Last gear of a robot's travel gearbox: it turns the upright shaft that drives the wheels. Heights are from the lower end of the pinion that drives it.

- Pinion: acetal, 12 teeth, module 0.5, 20°, profile shift +0.3, from 0 to 3.3 mm, axis 12 mm away.
- A wheel on the pinion's shaft sweeps over this gear from 3.3 mm upward, to within 2.7 mm of this gear's axis.
- Output shaft: steel, 3.5 mm with a knurled seat; the gear goes on from above.
- Gearbox floor at −0.5 mm; it must keep the shaft from sinking.
- Reduction 3 to 1.
- Torque 41 mN·m running, 93 for short times, 155 for one second. Speed 117 rpm.
- Yearly need: 100,000.

Three to one on twelve teeth gives 36. A profile shift of −0.3 matches the pinion's and keeps the centres at 12 mm.

The wheel overhead leaves no room for a hub on top, so the gear stays 2.8 mm high and clears it by 0.5 mm. A 7 mm hub stands 0.4 mm out below instead. It rests on the gearbox floor when the shaft sinks, so the teeth and web never rub there.

At 93 mN·m the tooth force is 93/9 = 10.3 N. The shift and the backlash leave the tooth 0.82 mm thick at its root, and while one tooth carries the load alone, the force acts at most 0.73 mm above that. This makes the form factor 0.82²/(6 × 0.73 × 0.5) = 0.31, and the root sees 10.3/(2.8 × 0.5 × 0.31) = 24 MPa. One second of stall gives about 40. Moulded nylon yields at about 45 MPa once it has taken up moisture from the air, so it stands that with little to spare, and it pairs well with the acetal pinion.

Sharp corners at the tooth roots would about double the stress there, to 48 MPa at 93 mN·m, which is past yield. So the roots have a radius of 0.15 mm, which keeps the rise to about one and a half times, or 36 MPa. In the second of stall the skin of the radius still reaches about 60 MPa and yields a little. Moist nylon is tough enough to bear that, as the section as a whole stays below yield. The pinion's tips clear the radius by 0.09 mm.

The web is 1.5 mm thick between hub and rim. The bore is 0.08 mm under the shaft, with its lead-in at the bottom, the end that goes on first.

CAD program (FreeCAD, mm):

```python
"""Output gear."""

import math

import FreeCAD as App
import Part
from FreeCAD import Vector

WALL = 1.5  # of the small mouldings
PRESS = 0.08  # interference of moulded hubs on their knurled shafts
LEAD = 0.3  # chamfer on shafts and at the mouths of holes
MITRE_SHAFT_D = 3.5
MODULE, PRESSURE, BACKLASH, SHIFT = 0.5, 20, 0.05, 0.3  # backlash on each gear
WHEEL_TEETH = 36
TOOTH_BLEND = 0.15  # at the roots of the teeth; the pinion's tips clear it by 0.09
WEB_D = 13.4
OUTPUT_W = 2.8
OUTPUT_HUB_D = 7


def polar(radius, angle):
    return Vector(radius * math.cos(math.radians(angle)), radius * math.sin(math.radians(angle)), 0)


def ring(inner_d, outer_d, low, high):
    outer = Part.makeCylinder(outer_d / 2, high - low, Vector(0, 0, low))
    return outer.cut(Part.makeCylinder(inner_d / 2, high - low, Vector(0, 0, low)))


def involute(angle):
    return math.tan(angle) - angle


def toothed(teeth, flank, root_r):
    """Face of a gear from three points (radius, half angle) of a flank; a tooth stands on +x."""
    pitch, (foot_r, foot) = 360 / teeth, flank[0]
    spot = lambda r, half, turn=0: polar(r, turn + math.degrees(half))
    edges = []
    for k in range(teeth):
        turn = k * pitch
        rising = [spot(r, -half, turn) for r, half in flank]
        falling = [spot(r, half, turn) for r, half in flank[::-1]]
        root = [spot(root_r, foot, turn), spot(root_r, -foot, turn + pitch)] if foot_r > root_r else []
        edges.append(Part.Arc(*rising).toShape())
        edges.append(Part.LineSegment(rising[2], falling[0]).toShape())
        edges.append(Part.Arc(*falling).toShape())
        edges.extend(Part.makePolygon([falling[2], *root, spot(foot_r, -foot, turn + pitch)]).Edges)
    return Part.Face(Part.Wire(edges))


def half_tooth(teeth, shift, r):
    """Half the angle that a spur gear's tooth spans at the radius r."""
    pitch_r, pressure = MODULE * teeth / 2, math.radians(PRESSURE)
    at_pitch = (MODULE * (math.pi / 2 + 2 * shift * math.tan(pressure)) - BACKLASH) / (2 * pitch_r)
    return at_pitch + involute(pressure) - involute(math.acos(min(pitch_r * math.cos(pressure) / r, 1)))


def spur(teeth, shift=0):
    pitch_r = MODULE * teeth / 2
    root_r, tip_r = pitch_r + MODULE * (shift - 1.25), pitch_r + MODULE * (shift + 1)
    start = max(root_r, pitch_r * math.cos(math.radians(PRESSURE)))
    if start - root_r < 0.15:
        start = root_r
    return toothed(teeth, [(r, half_tooth(teeth, shift, r)) for r in (start, (start + tip_r) / 2, tip_r)], root_r)


gear = spur(WHEEL_TEETH, -SHIFT).extrude(Vector(0, 0, OUTPUT_W))
uprights = [e for e in gear.Edges if abs(e.CenterOfMass.z - OUTPUT_W / 2) < 0.01]
uprights.sort(key=lambda e: math.hypot(e.CenterOfMass.x, e.CenterOfMass.y))
gear = gear.makeFillet(TOOTH_BLEND, uprights[:2 * WHEEL_TEETH])  # the innermost edges, two to a gap
gear = gear.cut(ring(OUTPUT_HUB_D, WEB_D, WALL, OUTPUT_W))
gear = gear.fuse(Part.makeCylinder(OUTPUT_HUB_D / 2, 0.4, Vector(0, 0, -0.4))).removeSplitter()  # thrust hub

bore_r = (MITRE_SHAFT_D - PRESS) / 2
gear = gear.cut(Part.makeCylinder(bore_r, OUTPUT_W + 0.4, Vector(0, 0, -0.4)))
gear = gear.cut(Part.makeCone(bore_r + LEAD, bore_r, LEAD, Vector(0, 0, -0.4)))

result = gear
Part.show(result)
```
